A small stepper drives a lead screw in a treatment head, and needs a bracket that puts its shaft in line with the screw.

Datum: the screw's axis, x across and y up. The chassis is flat at y = -14.5. Two M3 x 10 screws come up through its 4 mm at x = ±18, and two 2 mm dowels stand 3 mm out of it at x = ±7; their spacing may be off by 0.3 mm. The motor is 28 mm square and weighs 0.13 kg. It has a 22 mm pilot 2 mm high, and M2.5 threads 2.5 mm deep on a 23 mm square, fastened with M2.5 x 8 screws. It gives 0.06 N m; thrust is taken elsewhere. The motor must come off and go back without being aligned again. Dry and indoors, 40 a year.

Loads are tiny, so alignment settles the design. I mill the plate from 6061, bore the pilot's seat to 22.06 mm, and cut the dowel seats in its foot. One is a reamed 2.02 mm hole, which places the plate. The other is a slot 2.8 mm long and 2.04 wide, which only squares it, so dowels up to 0.3 mm out of pitch still enter.

It is 6 mm thick. The 8 mm motor screws then reach 2 mm into the 2.5 mm threads without bottoming, and an M3 thread fits in the foot with 1.5 mm of metal on each side. These threads lie 18 mm out, clear of pilot and motor screws, so the plate is 44 mm wide.

The dowel hole is 4.5 mm deep for a 3 mm dowel and leaves about 0.6 mm under the pilot's bore, which is the thinnest spot.

The model, in CadQuery:

```python
"""Motor plate. x runs across the head and y up from the screw's axis."""

import math
import cadquery as cq

PITCH = {2.5: 0.45, 3: 0.5, 4: 0.7, 5: 0.8, 6: 1, 8: 1.25, 10: 1.5, 12: 1.75}


def tan(degrees):
    return math.tan(math.radians(degrees))


CHASSIS_Z = 2
SCREW_Z = 16.5
MOTOR_PLATE_T = 6
MOTOR_PITCH = 23
BLOCK_THREAD = 8
PILOT_D = 22.06
PLATE_SCREWS = 18
PLATE_DOWELS = 7
DOWEL_SLIP = 2.02
DOWEL_DEEP = 4.5
DOWEL_SLOT, DOWEL_SLOT_DEEP = (2.8, 2.04), 3.5  # for the second dowel of a pair


def turned(*profile):
    """A solid of revolution about y, from (radius, y) corners."""
    return cq.Workplane("XY").polyline(profile).close().revolve(360, (0, 0, 0), (0, 1, 0))


def drilled(d, deep):
    """A blind hole up from y = 0, with the drill's point."""
    return turned((0, 0), (d / 2, 0), (d / 2, deep), (0, deep + d / 2 / tan(59)))


def tapped(d, deep):
    """A blind coarse thread up from y = 0, drilled three pitches deeper."""
    core, floor = round(d - PITCH[d] + 0.001, 1) / 2, deep + 3 * PITCH[d]
    return turned((0, 0), (d / 2, 0), (d / 2, deep), (core, deep), (core, floor), (0, floor + core / tan(59)))


def dowel_seats(reach, middle):
    """In the plate's foot: a reamed hole places it, and a slot in line with the hole squares it, even if the dowels are 0.3 mm out of pitch."""
    hole = drilled(DOWEL_SLIP, DOWEL_DEEP).translate((-reach, foot, middle))
    slot = (
        cq.Workplane("XZ", origin=(reach, foot, middle))
        .slot2D(*DOWEL_SLOT)
        .extrude(-DOWEL_SLOT_DEEP)
    )
    return hole.union(slot)


foot = CHASSIS_Z - SCREW_Z
plate = (
    cq.Workplane("XY", origin=(0, foot, 0))
    .box(44, 14 - foot, MOTOR_PLATE_T, centered=(True, False, False))
    .edges("|Z and <Y").fillet(1)
    .edges("|Z and >Y").fillet(6)
    .faces(">Z").workplane(origin=(0, 0, 0))
    .hole(PILOT_D)  # NEMA 11 pilot
    .rarray(MOTOR_PITCH, MOTOR_PITCH, 2, 2)
    .hole(2.9)
)
for x in (-PLATE_SCREWS, PLATE_SCREWS):
    plate = plate.cut(tapped(3, BLOCK_THREAD).translate((x, foot, MOTOR_PLATE_T / 2)))
plate = plate.cut(dowel_seats(PLATE_DOWELS, MOTOR_PLATE_T / 2))

result = plate
```
